- Hinged door in the back of a benchtop machine. It shuts off 220 V parts, lets cooling air through and carries a radiator and a fan inside.
- Places are x/y in mm from the middle of the opening's lower edge, x to the right as seen from the machine's front.
- Opening: x ±185, y 0–200; the door lies flush in it and shuts against a stop at x ±30 above y 193.
- Hinges: M5 screws at ±115/15, ±145/15.
- Cam lock: 16 mm body with flats 13.5 apart, 0/172. Pull knob: M5, −50/172.
- Radiator with drivers, 1.7 kg: M4 at x −50.5, 140.5 and y 46, 136. Its upright air gaps are open at every 10 mm from x −35 to 125, y 28–154.
- Fan: 76.4 mm bore at −125/91; M4 screws ±35.75 from its centre.
- An interlock plunger presses at 168/155.
- The door's earth wire ends in an M4 ring tag on its inside, at −172/32.
- No 12 mm finger may enter. Indoors, dusty; 500 a year.

Apart from an earth stud, this door needs nothing but holes, and it has to lie flush. A flat blank of 2 mm DC01 therefore does, with every opening laser-cut and no bends. It measures 368 × 198 mm, which leaves a 1 mm gap all round.

Air reaches the radiator through 17 columns of slots, each column opening into an air gap. The slots are 5 mm wide and 54 mm long, in two rows; the 6 mm bridge between the rows ties the bars together. Nine slots 4.5 mm wide form the fan's guard and follow its round bore. None admits a 12 mm finger.

The lock's hole is 16.2 mm across with flats 13.7 mm apart, so the body can't turn with the key. The hinge screws get 6.4 mm holes for clinch nuts, as 2 mm of sheet is too thin for an M5 thread. The sheet stays whole where the interlock plunger presses.

Powder coating protects it; the holes for lock and clinch nuts are masked.

Coated sheet on hinges is no sure earth for a metal door in front of 220 V, so the earth wire gets a stud of its own. This is a bought M4 × 12 weld stud, welded to the inside at −172/32 before coating and masked too. Like the clinch nuts, it is a separate piece; the program draws the sheet alone.

CAD program (CadQuery, mm):

```python
"""Rear cover."""

import math
import cadquery as cq

SIDES = (1, -1)  # right, left
SHEET = 2
COVER_W = 370
COVER_H = 200
COVER_GAP = 1
HINGE_X = 130
HINGE_PITCH = 30
HINGE_HOLES = [s * HINGE_X + k * HINGE_PITCH / 2 for s in SIDES for k in SIDES]
LOCK_AT = (0, 172)
PULL_AT = (-50, LOCK_AT[1])
RADIATOR_AT = (45, 91)
RADIATOR_W = 200
RADIATOR_WALL = 9
FIN_PITCH = 10
FINS = 18
RADIATOR_SIDE = (RADIATOR_W - RADIATOR_WALL) / 2
RADIATOR_HOLES = [(s * RADIATOR_SIDE, y) for s in SIDES for y in (-45, 45)]
FAN_AT = (-125, 91)
FAN_BORE = 76.4
FAN_HOLES = [(x, y) for x in (-35.75, 35.75) for y in (-35.75, 35.75)]
CLEAR = {3: 3.4, 4: 4.5, 5: 5.5, 6: 6.6}
CLINCH_HOLE = 6.4

cover = (
    cq.Workplane("XY", origin=(0, COVER_H / 2, 0))
    .box(COVER_W - 2 * COVER_GAP, COVER_H - 2 * COVER_GAP, SHEET, centered=(True, True, False))
    .edges("|Z")
    .fillet(3)
)

cover = (
    cover.faces(">Z")
    .workplane(origin=(*RADIATOR_AT, 0))
    .rarray(FIN_PITCH, 60, FINS - 1, 2)
    .slot2D(54, 5, 90)
    .cutThruAll()
    .pushPoints(RADIATOR_HOLES)
    .hole(CLEAR[4])
)

cover = cover.faces(">Z").workplane(origin=(*FAN_AT, 0))
for x in range(-32, 33, 8):  # the fan's guard
    length = 2 * round(math.sqrt((FAN_BORE / 2 - 1) ** 2 - x**2))
    cover = cover.pushPoints([(x, 0)]).slot2D(length, 4.5, 90).cutThruAll()
cover = cover.pushPoints(FAN_HOLES).hole(CLEAR[4])

lock = (
    cq.Workplane("XY", origin=(*LOCK_AT, 0))
    .circle(8.1)
    .extrude(SHEET)
    .intersect(cq.Workplane("XY", origin=(*LOCK_AT, 0)).rect(13.7, 17).extrude(SHEET))
)
cover = cover.cut(lock)

cover = (
    cover.faces(">Z")
    .workplane(origin=(0, 0, 0))
    .pushPoints([(x, HINGE_PITCH / 2) for x in HINGE_HOLES])
    .hole(CLINCH_HOLE)
    .pushPoints([PULL_AT])
    .hole(CLEAR[5])
)

result = cover
```
